A helper shuts off one finger of an air-driven glove by turning this piece a quarter turn, without tools.

It sits in a barrel 10.5 mm across. The tube's axis is x at z = 0, with an air passage that narrows from 2.4 mm at its ends to 2.3 mm at the seat. The seat is 6.8 mm across at z = -7.8, where it is open below, and widens evenly to 7.0 mm at z = 3.5; above that it opens to 7.6 mm at z = 4.5 and 7.8 mm at the top, z = 6.5. Two opposite notches in the rim, down to z = 4.5, let something 2.6 mm wide swing 90 degrees between stops, from across the tube to along it, anticlockwise seen from above. A silicone seal 5.2 mm high is centred on z = 0 and must turn with your piece; its inside is 5 mm round with two flats 4.2 mm apart.

Allow for 0.1 N m of seal friction and 70 kPa. The position must be visible at a glance. It is fitted once, from above. 250,000 a year.

I choose acetal because the piece turns in its seat and has to snap in. The seal does the sealing, so the plug runs free with at least 0.25 mm of play on the diameter.

The seal sits in a groove 5.8 mm high whose two flats carry it round. A cross hole of about 2.3 mm lines up with the tube when the 28 mm handle lies along it, so the handle shows the state. At 0.1 N m each end of the handle needs about 3.6 N. Two lugs 2.6 mm wide under the hub run in the rim's notches and stop the turn.

Below, two legs snap under the barrel, each with a 0.5 mm catch. They are about 1.1 mm thick and bend over 4.1 mm: 1.5 x 1.1 x 0.5 / 4.1² is about 5% strain, acceptable for a single fitting. The hub is hollowed from above, to walls of about 2 mm. The handle's arms are 4.4 mm wide and 4 mm high; solid, they would be twice as thick as that, and would sink or hold voids. So each has a slot from above, 1.4 mm wide and 2.5 mm deep, which leaves 1.5 mm at the sides, at the end and below. The mould parts along the handle and through the legs.

The model, in CadQuery:

```python
"""Valve plug. Open with the handle along the tube; it turns free of the seat, on its seal, and two legs snap under the barrel."""

import math
import cadquery as cq

DRAFT = 1  # degrees, on rigid mouldings; about half of it on ribs and in bores
FIT = 0.25  # play between mouldings that go together by hand
LEAD_IN = 0.4
BARB_BORE = 2.4
BARREL_D = 10.5
BARREL_TOP = 6.5
BARREL_FOOT = -7.8
SEAT_TOP_D, SEAT_FOOT_D = 7.1, 6.8
LUG_W = 2.6
LUG_H = 2
HUB_H, HUB_RECESS_D, HANDLE_L, HANDLE_W, HANDLE_H, HANDLE_BLEND = 8, 6, 28, 4.4, 4.5, 5
HANDLE_WALL = 1.5  # round and under the slots in the handle's arms
PLUG_CORE_D, PLUG_LAND, LEG_W, LEG_GAP, BEAD, BEAD_H = 3.4, 0.9, 2.6, 4.4, 0.5, 1.8
GROOVE_D, GROOVE_FLATS, GROOVE_W = 5, 4.2, 5.8
PLAY = 0.1


def turned(profile):
    """A solid of revolution about Z from a profile (radius, z)."""
    return cq.Workplane("XZ").polyline(profile).close().revolve(360, (0, 0, 0), (0, 1, 0))


def post(z, height, d):
    """A drafted cylinder, d across at z, that narrows along its height, which may be negative."""
    top = d / 2 - abs(height) * math.tan(math.radians(DRAFT))
    return turned([(0, z), (d / 2, z), (top, z + height), (0, z + height)])


def seat_radius(z):
    return SEAT_FOOT_D / 2 + (SEAT_TOP_D - SEAT_FOOT_D) / 2 * (z - BARREL_FOOT) / (BARREL_TOP - BARREL_FOOT)


def cross_hole():
    """A core pin that widens a little toward its root."""
    end, flare = BARREL_D / 2, BARREL_D * math.tan(math.radians(DRAFT / 2))
    return (
        cq.Workplane("XY")
        .polyline([(-end, 0), (-end, BARB_BORE / 2 - flare), (end, BARB_BORE / 2), (end, 0)])
        .close()
        .revolve(360, (0, 0, 0), (1, 0, 0))
    )


def hub_recess():
    return post(BARREL_TOP + HUB_H, 1.5 - HUB_H, HUB_RECESS_D).union(
        post(BARREL_TOP + 2, GROOVE_W / 2 + PLUG_LAND - BARREL_TOP - 2, PLUG_CORE_D)
    )


def waist():
    """Two flats make the seal turn with the plug."""
    return (
        cq.Workplane("XY")
        .circle(GROOVE_D / 2)
        .extrude(GROOVE_W / 2, both=True)
        .intersect(cq.Workplane("XY").box(GROOVE_D + 1, GROOVE_FLATS, GROOVE_W + 1))
    )


hub, head, hub_r = BARREL_TOP + PLAY, BARREL_TOP + HUB_H, BARREL_D / 2 - 0.2
ledge, tail, groove = BARREL_FOOT - PLAY, BARREL_FOOT - PLAY - BEAD_H, GROOVE_W / 2
low, high, catch = (SEAT_FOOT_D - FIT) / 2, seat_radius(groove) - FIT / 2, SEAT_FOOT_D / 2 + BEAD

lugs = (
    cq.Workplane("XY", origin=(0, 0, hub - LUG_H))
    .circle(hub_r)
    .extrude(LUG_H)
    .intersect(cq.Workplane("XY").box(LUG_W, BARREL_D, hub, centered=(True, True, False)))
)

leg_h = -groove - PLUG_LAND - tail
leg_plane = cq.Workplane("XY", origin=(0, 0, tail))
around_legs = leg_plane.circle(BARREL_D).extrude(leg_h).cut(
    cq.Workplane("XY", origin=(0, 0, tail))
    .rarray(LEG_GAP + BARREL_D, 1, 2, 1)
    .rect(BARREL_D, LEG_W)
    .extrude(leg_h)
)
legs = turned(
    [(0, tail), (low, tail), (catch, ledge - LEAD_IN), (catch, ledge), (low, ledge), (low, -groove), (0, -groove)]
).cut(around_legs)

# they core the handle's arms from above, outside the hub's wall
slots = (
    cq.Workplane(cq.Plane((0, 0, head - 0.5), (1, 0, 0), (0, 0, -1)))
    .rarray(hub_r + HANDLE_L / 2 - HANDLE_WALL, 1, 2, 1)
    .slot2D(HANDLE_L / 2 - HANDLE_WALL - hub_r, HANDLE_W - 2 * HANDLE_WALL)
    .extrude(HANDLE_H - HANDLE_WALL - 0.5, taper=DRAFT / 2)
)

handle = (
    cq.Workplane("XY", origin=(0, 0, head - HANDLE_H))
    .slot2D(HANDLE_L, HANDLE_W)
    .extrude(HANDLE_H - 0.5)
    .union(
        cq.Workplane("XY", origin=(0, 0, head - HANDLE_H))
        .circle(hub_r - 0.2)
        .extrude(HANDLE_H - 0.5)
    )
    .edges("|Z")
    .edges(cq.selectors.BoxSelector((-hub_r, -hub_r, 0), (hub_r, hub_r, head)))
    .fillet(HANDLE_BLEND)
    .faces("<Z or >Z")
    .edges()
    .fillet(1.2)
)

barrel = (
    turned([(0, groove), (high, groove), (high, hub), (hub_r, hub), (hub_r, head), (0, head)])
    .faces(">Z")
    .edges()
    .fillet(1)
)

plug = (
    handle.union(barrel)
    .union(waist())
    .union(lugs)
    .union(legs)
    .cut(hub_recess())
    .cut(cross_hole())
    .cut(slots)
)

result = plug
```
